Design the rear cap of a twin air cylinder. It closes both bores, brings in the air and carries the stroke-setting screws.

Datum is the middle of the body's rear face, 64.5 wide and 30.2 high (mm). The 20 bores lie at x ±14.25. A piston comes within 3.45 of the face. Tapped 8-32 holes lie at x ±27, z ±10.3. Two 3 mm air holes open at x 0: the upper (z 8) must join the right bore, the lower (z -8) the left. A seal in the body surrounds both bores, with a slanted bar between these two circuits.

Two 1/8 NPT lines arrive, one on each side, each for its own bore. The setting screws, 3/8-24, lie on the bore axes and lock from behind, each with a jam nut on a 19.05 thread seal, which needs a flat seat on the cap.

Air is 2 to 10 bar. The rods should run at about 0.5 m/s without adjustable valves; the area driving air out is 264.6 mm² as a rod goes out and 314.2 mm² as it goes in. A setting screw takes blows of about 5.7 kN. 1,000 caps a year.

At this volume the cap is milled from 6061-T6 flat bar, on both faces and both flanks.

Two spigots of 19.85 mm enter the bores and locate it. They stand 2.5 mm proud, which leaves 0.95 mm to the piston. They also lengthen the 3/8-24 threads to 18.4 mm, which helps them carry the blows.

Each port enters a flank 7.9 mm behind the sealing face. It ends 1.7 mm short of the setting screw's thread. From the bore side a 3 mm feed hole leads toward it, and a 1 mm choke joins the two. Sonic exhaust through the choke is about 199 m/s × 0.785 mm² × 0.85 = 133 cm³/s, or 0.5 m/s on 264.6 mm² as a rod goes out, and 0.42 m/s on 314.2 mm² as it goes in. At full stroke this saves two needle valves. On a shortened stroke the chokes alone don't hold a rod with its rated load of 1.8 kg to 0.5 m/s: meter-out fittings in the ports must then do it.

A slot 3.2 mm wide and 1.5 mm deep links each bore to its own air hole, on its own side of the seal's bar. The four screw heads are sunk into the rear face.

The part in CadQuery (millimetres):

```python
"""Cap. The middle of its sealing face is the origin; the spigots point to +Y."""

from math import atan2, degrees, hypot, radians, tan
import cadquery as cq

THREE_EIGHTHS = (9.53, 1.058, 8.5)  # 3/8-24 UNF
DRILL_POINT = 118
MOUTH = 0.2  # countersink beyond a hole or thread
EDGE_BREAK = 0.2
SCREW_HOLE, SCREW_SINK, SINK_DEPTH = 4.5, 7.3, 4.3
ROD_PITCH = 28.5
ROD_X = ROD_PITCH / 2
SIDES = (1, -1)
BODY_W = 64.5
BODY_H = 30.2
MOUNT_X = 27
CAP_SCREW_RISE = 10.3
CAP_SCREWS = [(s * MOUNT_X, t * CAP_SCREW_RISE) for s in SIDES for t in SIDES]
BORE_D = 20  # honed, H8 when coated
WAY_RISE = 8
CAP_T = 15.9
SPIGOT_D, SPIGOT_H, SPIGOT_EDGE = BORE_D - 0.15, 2.5, 0.5
PORT_Y, PORT_THREAD, PORT_DEPTH = 7.9, 10, 11.5  # a flat-bottomed port in each flank; a short-projection taper tap is at gauge size at this depth
NPT_MOUTH, NPT_TAPER = 10.24, 1 / 16  # 1/8-27 NPT, ASME B1.20.1: major diameter at the port's mouth, and its taper
NPT = (round(NPT_MOUTH - PORT_THREAD * NPT_TAPER, 2), 0.941, 8.45)  # the thread is cut tapered, but drawn by its small end
FEED_X, FEED_D, FEED_DEPTH = 21.6, 3, 3  # from the port to the rear of its own piston
CHOKE_D, CHOKE_DEPTH = 1, 7  # between port and feed hole: all air passes it, in and out, and at full stroke it holds the rods to about 0.5 m/s
LINK_W, LINK_DEPTH, LINK_R = 3.2, 1.5, 7.6  # slot from the bore to its air way; its round end in the bore is centred LINK_R from the bore's axis
LINK_SPAN = hypot(ROD_X, WAY_RISE)
LINK_START = (ROD_X * (1 - LINK_R / LINK_SPAN), WAY_RISE * LINK_R / LINK_SPAN)


def turned(*points):
    """A solid of revolution about Z through (radius, z) points."""
    return cq.Workplane("XZ").polyline(points).close().revolve(360, (0, 0), (0, 1))


def point_length(d, angle=DRILL_POINT):
    """How far a drill's tip runs ahead of its full diameter."""
    return d / 2 / tan(radians(angle / 2))


def drilled(d, depth):
    """A blind hole from z = 0 downward, with the drill's point."""
    return turned((0, 0), (d / 2, 0), (d / 2, -depth), (0, -depth - point_length(d)))


def tapped(thread, depth, drill_depth, mouth=MOUTH):
    """A blind tapped hole from z = 0 downward, countersunk."""
    r, core = thread[0] / 2, thread[2] / 2
    return turned((0, 0), (r + mouth, 0), (r, -mouth), (r, -depth), (core, -depth), (core, -drill_depth), (0, -drill_depth))


def through(d, length, mouth=MOUTH):
    """A through hole from z = 0 downward, countersunk at both ends."""
    r = d / 2
    return turned((0, 0), (r + mouth, 0), (r, -mouth), (r, mouth - length), (r + mouth, -length), (0, -length))


def flank(side, y, z):
    """A workplane on the right (1) or left (-1) flank, its normal pointing outward."""
    return cq.Workplane(cq.Plane(origin=(side * BODY_W / 2, y, z), xDir=(0, 1, 0), normal=(side, 0, 0)))


def placed(tool, workplane, points=((0, 0),)):
    """Copies of a tool at points of a workplane."""
    return workplane.pushPoints(points).eachpoint(lambda loc: tool.val().moved(loc), True)


inner = cq.Workplane("ZX", origin=(0, SPIGOT_H, 0))
outer = cq.Workplane("XZ", origin=(0, -CAP_T, 0))
rods = [(s * ROD_X, 0) for s in SIDES]

cap = (
    cq.Workplane(origin=(0, -CAP_T, 0))
    .box(BODY_W, CAP_T, BODY_H, centered=(True, False, True))
    .edges("#Y")
    .chamfer(EDGE_BREAK)
    .copyWorkplane(cq.Workplane("XZ"))
    .pushPoints(rods)
    .circle(SPIGOT_D / 2)
    .extrude(-SPIGOT_H)
    .faces(">Y")
    .edges()
    .chamfer(SPIGOT_EDGE)
)
cap = cap.cut(placed(through(THREE_EIGHTHS[0], CAP_T + SPIGOT_H), outer, rods))
cap = cap.copyWorkplane(outer).pushPoints(CAP_SCREWS).cboreHole(SCREW_HOLE, SCREW_SINK, SINK_DEPTH)

# Ports, feed holes with their chokes, and the slots to the body's air ways
port = tapped(NPT, PORT_THREAD, PORT_DEPTH, MOUTH + (NPT_MOUTH - NPT[0]) / 2)
for s in SIDES:
    cap = cap.cut(placed(port, flank(s, -PORT_Y, 0)))
feeds = [(0, s * FEED_X) for s in SIDES]
cap = cap.cut(placed(drilled(FEED_D, FEED_DEPTH), inner, feeds))
cap = cap.cut(placed(drilled(CHOKE_D, CHOKE_DEPTH), inner, feeds))
links = (
    cq.Workplane("XZ", origin=(0, -LINK_DEPTH, 0))
    .pushPoints([(s * LINK_START[0] / 2, s * (LINK_START[1] + WAY_RISE) / 2) for s in SIDES])
    .slot2D(LINK_SPAN - LINK_R + LINK_W, LINK_W, -degrees(atan2(WAY_RISE, ROD_X)))
    .extrude(-LINK_DEPTH - SPIGOT_H)
)
result = cap.cut(links)
```
